Two plastic skid runners under an underwater vehicle need a tie near their rear end, so that they stay 220 mm apart between their inner faces. Each runner is 12.7 mm thick and takes one M5 x 25 screw from outside, on the tie's axis. On the port side, the tie also runs through a 10 mm hole in a foam block and keeps that block in place.

The vehicle may be dropped on one runner; allow 180 N along the tie, either way. It works in salt water and is rinsed afterwards. We build 60 vehicles a year with one tie each.

This is a spacer and a tie in one, so a plain round bar with a thread in each end does the job. I saw it from 9.525 mm 6061-T6 bar to 220 mm and anodise it against salt water. That stock diameter slips through the foam's 10 mm hole with about 0.5 mm to spare.

The screws reach 25 - 12.7 = 12.3 mm into the rod, so the M5 threads are 14 mm deep. Around them 2.3 mm of wall remains.

Pushed from the side, the rod could only fail by buckling. With pinned ends that takes π² x 69,000 x 404 / 220² = about 5,700 N, far above 180 N. The flat ends also bear squarely on the runners.

The part in CadQuery (millimetres):

```python
"""Rear rod."""

import cadquery as cq

PITCH = {2: 0.4, 3: 0.5, 4: 0.7, 5: 0.8, 6: 1, 8: 1.25}
INSIDE = 110
ROD_D = 9.525


def tap_drill(d, depth, pitch=None):
    """Size and depth of the hole that is drilled for a blind thread."""
    pitch = pitch or PITCH[d]
    return round(d - pitch + 0.02, 1), depth + 2 * pitch


def tapped(d, depth, pitch=None):
    """The room of a blind tapped hole under z = 0, with its drill's point."""
    core, deep = tap_drill(d, depth, pitch)
    return (
        cq.Workplane("XZ")
        .polyline([
            (0, 1),
            (d / 2, 1),
            (d / 2, -depth),
            (core / 2, -depth),
            (core / 2, -deep),
            (0, -deep - 0.3 * core),
        ])
        .close()
        .revolve(360, (0, 0), (0, 1))
    )


d = ROD_D
length = 2 * INSIDE
screw = 5
depth = 14

hole = tapped(screw, depth)

result = (
    cq.Workplane("XY")
    .circle(d / 2)
    .extrude(length)
    .cut(hole.translate((0, 0, length)))
    .cut(hole.rotate((0, 0, 0), (1, 0, 0), 180))
)
```
